Design the lower closure of an oil-filled gear head that drives a cutting disc under water; it holds the spindle's lower bearing and its shaft seal. Measured down from the head's underside, which has a 40 mm bore and four M3 threads on a 46 mm circle, the 28 × 8 mm bearing must end at 12 mm, a 12 × 22 × 7 mm lip seal follows, and the spindle's 40 mm flange begins at 27 mm. The bearing sees about 300 N across the shaft, the oil stands 0.5 bar over the sea, nothing may be wider than the 52 mm head because the rope passes beside it, and we need 100 a year.

Bearing and gear must run true to the head, so a 39.95 mm pilot enters the 40 mm bore, and pilot and bearing seat are turned in one chucking. The bar is 6061, anodised against sea water; 300 N is little for the 5 mm wall round the bearing.

The flange is 52 mm across, the same as the head, so it takes nothing from the depth of cut. It is 8 mm thick and has four clearance holes for the M3 screws. The pilot carries no O-ring, so flange sealant between the flange and the head's underside keeps the oil in and the sea out. Below it the body narrows to 38 mm.

Inside, the bearing's outer ring stands on a shoulder 12 mm down. A 16 mm throat separates it from the seal's seat, which opens downward so that the seal can be pressed in from outside. The cap ends 25 mm down, which leaves 2 mm to the turning flange.

CAD program (FreeCAD, mm):

```python
"""Spindle cap. z runs up the spindle's axis; the head's underside, from which the brief measures down, lies at z = -20."""

import math

import FreeCAD as App
import Part
from FreeCAD import Vector

CLEAR = {2.5: 2.9, 3: 3.4, 4: 4.5, 5: 5.5, 6: 6.6, 8: 9, 10: 11}  # ISO 273 medium
SLIP = 0.05  # comes off a shaft or spigot that slides into its bore
SEAT = 0.01  # comes off the bore that a ball bearing is pressed into
HEAD_D = 52
HEAD_CAVITY = 40
HEAD_BOTTOM = -20
HEAD_PCD = 46


def section(*corners):
    """The half section of a turned piece from (diameter, z) corners; a third number chamfers the corner."""
    points = [Vector(c[0] / 2, 0, c[1]) for c in corners]
    outline = []
    for k, corner in enumerate(corners):
        point = points[k]
        if len(corner) > 2:
            for neighbour in (points[k - 1], points[(k + 1) % len(points)]):
                outline.append(point + (neighbour - point).normalize() * corner[2])
        else:
            outline.append(point)
    return Part.Face(Part.makePolygon(outline + [outline[0]]))


def circle_of(pcd, count, z=0, start=0):
    angles = [math.radians(start + 360 * k / count) for k in range(count)]
    return [Vector(pcd / 2 * math.cos(a), pcd / 2 * math.sin(a), z) for a in angles]


def drill(shape, places, d, depth):
    return shape.cut([Part.makeCylinder(d / 2, depth, place, Vector(0, 0, -1)) for place in places])


SPINDLE_CAP_T, SPINDLE_CAP_END, LOW_BEARING = 8, -45, -32

low, pilot = HEAD_BOTTOM - SPINDLE_CAP_T, HEAD_CAVITY - SLIP
profile = section((22, SPINDLE_CAP_END, 0.5), (38, SPINDLE_CAP_END, 0.5), (38, low), (HEAD_D, low, 0.5), (HEAD_D, HEAD_BOTTOM, 0.3), (pilot, HEAD_BOTTOM), (pilot, HEAD_BOTTOM + 1.5, 0.4),
                  (28 - SEAT, HEAD_BOTTOM + 1.5, 0.5), (28 - SEAT, LOW_BEARING), (22, LOW_BEARING), (22, LOW_BEARING - 2), (16, LOW_BEARING - 2), (16, SPINDLE_CAP_END + 7), (22, SPINDLE_CAP_END + 7))
cap = profile.revolve(Vector(0, 0, 0), Vector(0, 0, 1), 360)
cap = drill(cap, circle_of(HEAD_PCD, 4, HEAD_BOTTOM, 45), CLEAR[3], SPINDLE_CAP_T)

result = cap
Part.show(result)
```
